This is the stiff member under the right overshoe of a walking aid. It ties the sole to an ankle fork that stands outboard of the foot.

Datum: the ankle's pivot line, and the foot's centre line.
- Overshoe sole: 300 mm long (84 behind, 216 ahead), about 115 mm wide. M4 screws come from above, 28 mm behind at 26 mm to each side, and 108 mm ahead at 40 mm to each side.
- Fork: centred 67 mm outboard, on the upper face, from 72 mm ahead to 14 behind. It is 30 mm wide at the pivot and 16 mm ahead of it. M6 threads, 14 mm deep, lie 27 and 11 mm ahead and 5 behind.
- A 6 mm spring rod comes down 67 mm outboard. At the plate's level it moves between about 22 and 33 mm behind as the ankle turns. With the toes down its lock nut, 11.5 mm across the corners, dips beside the plate too. Both must stay clear.
- Force films, 25 mm across, need support 30 mm behind and 125 mm ahead.
- Load: 1,160 N up from the floor, 125 mm ahead. It presses the plate against the fork.
- A 4 mm rubber tread with the sole's outline is glued below. Each side of it has a round notch, 10 mm across, centred 160 mm ahead and 56.5 mm from the centre line; the plate's edge matches it. Low weight matters. 100 a year.

The load sits ahead of the fork and 67 mm inboard of it, so the plate bends and twists. It is 8 mm 7075. At the fork's front end the moment is 1,160 N × 53 mm = 61 N m. The outboard strip, about 63 mm wide, has 670 mm³, which gives about 90 MPa. Twist adds to that; I estimate 140 MPa in all, to be tested.

The outline follows the sole, with a wing running out to 82 mm under the whole fork. Behind the fork the edge steps in to 59 mm, 5 mm clear of the spring rod and 2 mm clear of its lock nut. Four windows save weight, placed so that the plate stays whole from fork to ball of foot and under both force films.

Waterjet cutting gives the outline and windows in one pass, without the fine heat cracks that a laser leaves in the edges of 7075 and that each step could make grow. The M6 holes are countersunk from below, so that no screw head stands toward the floor, which is only the tread's 4 mm below the wing. The M4 holes are tapped through.

The part in FreeCAD (millimetres):

```python
"""Foot plate right.

Origin on the plate's underside, on the foot's centre line and straight below the ankle's pivot line.
y runs to the rear and z up; in the finished right plate outboard is -x.
"""

import math

import FreeCAD as App
import Part
from FreeCAD import Vector

HIP_X = 189  # inner face of the thigh link from the middle
CLEAR = {2: 2.4, 2.5: 2.9, 3: 3.4, 4: 4.5, 5: 5.5, 6: 6.6, 8: 9}
SUNK_HEAD = 2.24  # ISO 10642 head, in thread diameters
ARM_Z = 43
KNEE_X = HIP_X - ARM_Z  # each joint steps the leg inward
ANKLE_Z = 3
ANKLE_X = KNEE_X + ANKLE_Z
FORK_W = 30
FORK_BASE = (-24, 14)
FORK_TOE = -72
FORK_TOE_W = 16
FOOT_X = 82
FOOT_PLATE_T = 8
SOLE = [(44, 84, 42), (47, -10, 250), (58, -116, 200), (51, -216, 46)]  # half outline from the heel, with corner radii; it takes a foot of 290
SOLE_NOTCH_D, SOLE_NOTCHES = 10, [(-56.5, -160), (56.5, -160)]
FORK_SCREWS = [(0, y) for y in (-27, -11, 5)]
WING, WING_NOTCH = (-125, 62), 8  # where the plate's wing runs into the sole's edge; from the spring rod's middle to the plate's edge
PLATE_WINDOWS = [(-38, 38, -200, -144), (-42, 12, -92, -52), (-36, 12, -42, 14), (-30, 28, 46, 72)]  # the plate stays whole from the fork to the ball of the foot
SHOE_SCREWS = [(-26, 28), (26, 28), (-40, -108), (40, -108)]


def outline(*corners):
    """A face from corners (x, y) or (x, y, radius)."""
    points, runs = [Vector(c[0], c[1], 0) for c in corners], []
    for k, corner in enumerate(corners):
        p, radius = points[k], corner[2] if len(corner) > 2 else 0
        if not radius:
            runs.append((p,))
            continue
        a = (points[k - 1] - p).normalize()
        b = (points[(k + 1) % len(points)] - p).normalize()
        half = a.getAngle(b) / 2
        back = radius / math.tan(half)
        middle = p + (a + b).normalize() * (radius / math.sin(half) - radius)
        runs.append((p + a * back, middle, p + b * back))
    edges = []
    for run, following in zip(runs, runs[1:] + runs[:1]):
        if len(run) > 1:
            edges.append(Part.Arc(*run).toShape())
        if (run[-1] - following[0]).Length > 1e-6:
            edges.append(Part.LineSegment(run[-1], following[0]).toShape())
    return Part.Face(Part.Wire(edges))


def oblong(x0, x1, y0, y1, radius=0):
    return outline((x0, y0, radius), (x1, y0, radius), (x1, y1, radius), (x0, y1, radius))


def slab(face):
    return face.extrude(Vector(0, 0, FOOT_PLATE_T))


def drill(places, diameter):
    return [Part.makeCylinder(diameter / 2, FOOT_PLATE_T, Vector(x, y, 0)) for x, y in places]


def countersink(places, size):
    heads = [Part.makeCone(SUNK_HEAD * size / 2, CLEAR[size] / 2, (SUNK_HEAD * size - CLEAR[size]) / 2, Vector(x, y, 0))
             for x, y in places]
    return drill(places, CLEAR[size]) + heads


def foot_plate_blank():
    """A wing under the whole base of the fork runs out into the sole's edge."""
    fork, (front, rear) = ANKLE_X - FOOT_X, FORK_BASE
    sole = slab(outline(*SOLE[::-1], *[(-x, y, r) for x, y, r in SOLE]))
    wing = slab(outline((0, WING[1]), (SOLE[0][0] - 6, WING[1]), (fork - WING_NOTCH, rear + 12, 20), (fork - WING_NOTCH, rear, 5), (fork + FORK_W / 2, rear, 3), (fork + FORK_W / 2, front, 30),
                        (fork + FORK_TOE_W / 2 + 1, FORK_TOE - 2, 30), (fork - FORK_W / 2, WING[0]), (0, WING[0])))
    blank = sole.fuse(wing).removeSplitter()
    for cutter in drill(SOLE_NOTCHES, SOLE_NOTCH_D) + [slab(oblong(*window, 12)) for window in PLATE_WINDOWS]:
        blank = blank.cut(cutter)
    return blank


FORK_HOLES = [(ANKLE_X - FOOT_X, y) for _, y in FORK_SCREWS]


def make_foot_plate_left():
    """Drawn for the left foot, and mirrored below. With the fork's toe on it, 1160 N up on the forefoot stress it to an estimated 140 MPa."""
    plate = foot_plate_blank()
    for cutter in countersink(FORK_HOLES, 6) + drill(SHOE_SCREWS, 4):
        plate = plate.cut(cutter)
    return plate.removeSplitter()


result = make_foot_plate_left().mirror(Vector(0, 0, 0), Vector(1, 0, 0))
Part.show(result)
```
